This is the front one of two rails that carry a balance trainer's drive sliders. Datum: the middle of its top, 29 mm above the frame's bed; x runs lengthwise.

- Bed, to x = ±240: M6 threads at ±30, ±150, ±220; 6 mm dowels at ±200, 5 mm proud, their spacing not exact.
- Ball guide, 15 x 780 mm, its foot 3 mm below the top, with 13 M4 screws at 60 mm pitch. Side load 2 kN.
- Drive heads on top: M6 at ±429, ±461, ±493. They slide along the rear face, 20 mm behind the middle.
- Belt anchors: 12 mm ears, 8 mm deep, from ±517 outward, M5 at ±523. Each pushes inward with 1.8 kN.
- Tread strips to ±702: M4 at ±551, ±680.
- Switch bracket on the front face, 20 mm forward: M3 at ±110, ±280, 17 mm down.

Someone may step on an end with 1.5 kN; rubber feet sit under it at ±580, 1 mm off the floor. Ten a year.

The neighbours set a section of 40 x 29 mm, so I take 40 x 30 mm bar in 6061-T6 and mill both faces. At 1,410 mm it just passes the tread strips.

The guide lies in a seat 15.2 mm wide and 3 mm deep. Retaining compound fills the play, so the walls take the side load and not the M4 screws. The seat is 800 mm long, which keeps its round ends clear of the guide.

The six M6 screws to the bed sit in deep pockets under the guide. One dowel enters a round hole, the other a 10 mm slot that takes up the error in their spacing.

Each anchor gets a notch 12.4 mm wide and 8 mm deep, so its push bears on a shoulder. Without the rubber feet, a step on the end would put 1,500 N x 465 mm = 698 N m on the rail at the bed's edge: 152 MPa on 4,600 mm³, under the alloy's 240 MPa.

The model, in build123d:

```python
"""Front rail."""

from build123d import *

CLEAR = {3: 3.4, 4: 4.5, 5: 5.5, 6: 6.6, 8: 9, 10: 11}  # clearance holes, ISO 273
PITCH = {3: 0.5, 4: 0.7, 5: 0.8, 6: 1, 8: 1.25, 10: 1.5}
SLIP = 0.02  # play of the bed's dowels in the rail's hole and slot
DOWEL_D = 6
RAIL_L = 1410
RAIL_W = 40
RAIL_H = 29
RAIL_SCREWS_X = [sx * x for sx in (-1, 1) for x in (30, 150, 220)]  # sunk under the guide
RAIL_SINK_D, RAIL_SINK, RAIL_DOWEL_X = 11, 17, 200
DOWEL_SLOT_L, DOWEL_SLOT_DEPTH = 10, 7  # a rail's left dowel stands in a hole, its right one in a slot in the underside
GROOVE_L, GROOVE_W, GROOVE_DEPTH = 800, 15.2, 3  # the guide is set parallel in this seat and bedded in retaining compound: the walls take the side load
STRIP_SCREWS_X = [551, 680]
GUIDE_PITCH = 60
GUIDE_HOLES = 13
GUIDE_THREAD = 12
GUIDE_SCREWS_X = [GUIDE_PITCH * (k - GUIDE_HOLES // 2) for k in range(GUIDE_HOLES)]
MOTOR_X = 461
HEAD_SCREWS_X = (-32, 0, 32)
HEAD_THREAD = 18
ANCHOR_X = MOTOR_X + 56
ANCHOR_T = 12
NOTCH_W = 12.4
NOTCH_DEPTH = 8
ANCHOR_THREAD = 10
SWITCH_SCREWS_X, SWITCH_SCREW_DROP, SWITCH_THREAD = [-280, -110, 110, 280], 17, 6
DOWN = (Align.CENTER, Align.CENTER, Align.MAX)
CUT = Mode.SUBTRACT


def holes(plane, spots, d, depth):
    """Holes that enter at the plane and run against its normal."""
    with Locations(plane), Locations(*spots):
        Cylinder(d / 2, depth, align=DOWN, mode=CUT)


def tapped(plane, spots, d, depth, pitch=None):
    """Blind threads, drilled three pitches deeper."""
    pitch = pitch or PITCH[d]
    holes(plane, spots, d, depth)
    holes(plane, spots, d - pitch, depth + 3 * pitch)


def level(z):
    return Plane.XY.offset(z)


def on_line(xs):
    return [(x, 0) for x in xs]


RAIL_THREADS = [
    (4, GROOVE_DEPTH, GUIDE_THREAD, GUIDE_SCREWS_X),
    (4, 0, GUIDE_THREAD, [sx * x for sx in (-1, 1) for x in STRIP_SCREWS_X]),
    (5, NOTCH_DEPTH, ANCHOR_THREAD, [sx * (ANCHOR_X + ANCHOR_T / 2) for sx in (-1, 1)]),
    (6, 0, HEAD_THREAD, [sx * MOTOR_X + x for sx in (-1, 1) for x in HEAD_SCREWS_X]),
]


def make_rear_rail():
    """Its top lies at z = 0."""
    top = level(0)
    with BuildPart() as rail:
        Box(RAIL_L, RAIL_W, RAIL_H, align=DOWN)
        with BuildSketch():
            SlotOverall(GROOVE_L, GROOVE_W)
        extrude(amount=-GROOVE_DEPTH, mode=CUT)
        with Locations(*on_line([sx * (ANCHOR_X + NOTCH_W / 2) for sx in (-1, 1)])):
            Box(NOTCH_W, RAIL_W, NOTCH_DEPTH, align=DOWN, mode=CUT)
        for d, mouth, length, xs in RAIL_THREADS:
            tapped(level(-mouth), on_line(xs), d, length)
        holes(top, on_line(RAIL_SCREWS_X), CLEAR[6], RAIL_H)
        holes(top, on_line(RAIL_SCREWS_X), RAIL_SINK_D, RAIL_SINK)
        holes(top, on_line([-RAIL_DOWEL_X]), DOWEL_D + SLIP, RAIL_H)
        with BuildSketch(level(-RAIL_H)):
            with Locations((RAIL_DOWEL_X, 0)):
                SlotOverall(DOWEL_SLOT_L, DOWEL_D + SLIP)
        extrude(amount=DOWEL_SLOT_DEPTH, mode=CUT)
    return rail.part


with BuildPart() as rail:
    add(make_rear_rail())
    tapped(Plane.XZ.offset(RAIL_W / 2), [(x, -SWITCH_SCREW_DROP) for x in SWITCH_SCREWS_X], 3, SWITCH_THREAD)

result = rail.part
```
